Purpose: closes the lower end of a hand shower's handle and takes the hose.

- Datum: the handle's end face; distances run down towards the hose.
- The handle is ABS, oval, 35 × 28 mm outside, with a bore of 30 × 23 mm that narrows slightly inward.
- The hose has a standard G1/2 female nut (20.955 mm, pitch 1.814 mm). Its rim lies 4 mm down and its washer seat 17.5 mm down. The washer, 18.5 × 11 mm, is 3 mm thick when squeezed.
- Water at up to 0.5 bar and 80 °C pushes with about 27 N. The nut is tightened by hand, and changed now and then.
- The joint to the handle is permanent and must not leak.
- Wet room; the edge is visible.
- 20,000 a year.

The handle is ABS and the joint is for good, so this is an ABS moulding too, welded on by ultrasound. It is chrome plated for its visible edge, with the weld face left bare.

A 2 mm flange matches the handle's oval. On it stands a pointed ridge, 0.3 mm high, on an oval of 32.6 × 25.6 mm, in the middle of the handle's wall; it melts first and seals all round. A spigot 5 mm long centres the part in the bore with 0.05 mm of play.

Below the flange is a 3 mm relief of 18.2 mm diameter, then 9.5 mm of G1/2 thread. The end lies 14.5 mm down, where the washer is squeezed to 3 mm.

The waterway is 13 mm, narrowing to 12.4 mm at the hose for draft. That leaves 2.7 mm of wall at the relief, the stem's thinnest place. The nut's pull stays below it, between the thread and the end; the relief carries the water's push, the nut's torque and tugs on the hose.

The thread is turned after moulding. That costs an operation, which I accept.

The part in CadQuery (millimetres):

```python
"""Hand shower tail. G1/2 for the hose. Its flange lies flat on the handle's end, and its spigot centres it.

z counts up from the flange's underside, 2 mm below the handle's end face.
"""

import cadquery as cq

G12_D = 20.955
RELIEF = 3
G12_RELIEF = 18.2
PLAY = 0.1
DIRECTOR = [(0.4, 0), (0.05, 0.3)]  # wide, high at root and tip: the 60 degree ridge that starts an ultrasonic weld, drawn into the piece on which it melts
WATERWAY = 13
HANDLE = [(23.5, 0, 35, 28), (68, -0.5, 33, 26.5), (112, 0, 29, 23.5), (156, 5.5, 28, 18), (200, 33, 36, 18)]  # height, out, wide, deep
HANDLE_WALL, HANDLE_CORE = 2.4, [(23.5, 0, 30, 23), (112, 0, 24, 19), (162, 0, 22.5, 18)]
TAIL_T, TAIL_L = 2, 12.5


def director(width, depth, z):
    """An energy director along an oval, on the face at z"""
    outer, inner = (oval_loft([(z + rise, width + way * w, depth + way * w) for w, rise in DIRECTOR]) for way in (1, -1))
    return outer.cut(inner)


def oval_loft(rows, wall=0):
    """A loft between two ovals, each (z, width, depth)."""
    (z, width, depth), (end, end_width, end_depth) = rows
    return (
        cq.Workplane("XY", origin=(0, 0, z))
        .ellipse(width / 2 - wall, depth / 2 - wall)
        .workplane(offset=end - z)
        .ellipse(end_width / 2 - wall, end_depth / 2 - wall)
        .loft(combine=True)
    )


_, _, width, depth = HANDLE[0]
_, _, bore_w, bore_d = HANDLE_CORE[0]
spigot = [(TAIL_T, bore_w, bore_d), (TAIL_T + 5, bore_w - 0.4, bore_d - 0.3)]

stem = (
    cq.Workplane("XY", origin=(0, 0, -TAIL_L))
    .circle(G12_D / 2)
    .extrude(TAIL_L - RELIEF)
    .faces("<Z")
    .edges()
    .chamfer(1)
)
relief = cq.Workplane("XY", origin=(0, 0, -RELIEF)).circle(G12_RELIEF / 2).extrude(RELIEF)
waterway = (
    cq.Workplane("XZ")
    .polyline([(0, -TAIL_L), (WATERWAY / 2 - 0.3, -TAIL_L), (WATERWAY / 2, TAIL_T + 1), (0, TAIL_T + 1)])
    .close()
    .revolve(360, (0, 0), (0, 1))
)

tail = (
    oval_loft([(0, width - 0.2, depth - 0.2), (TAIL_T, width, depth)])
    .union(director(width - HANDLE_WALL, depth - HANDLE_WALL, TAIL_T))
    .union(oval_loft(spigot, PLAY / 2))
    .cut(oval_loft([(TAIL_T + 0.5, bore_w - 1, bore_d - 1), spigot[1]], 1.8))
    .union(relief)
    .union(stem)
    .cut(waterway)
)

result = tail
```
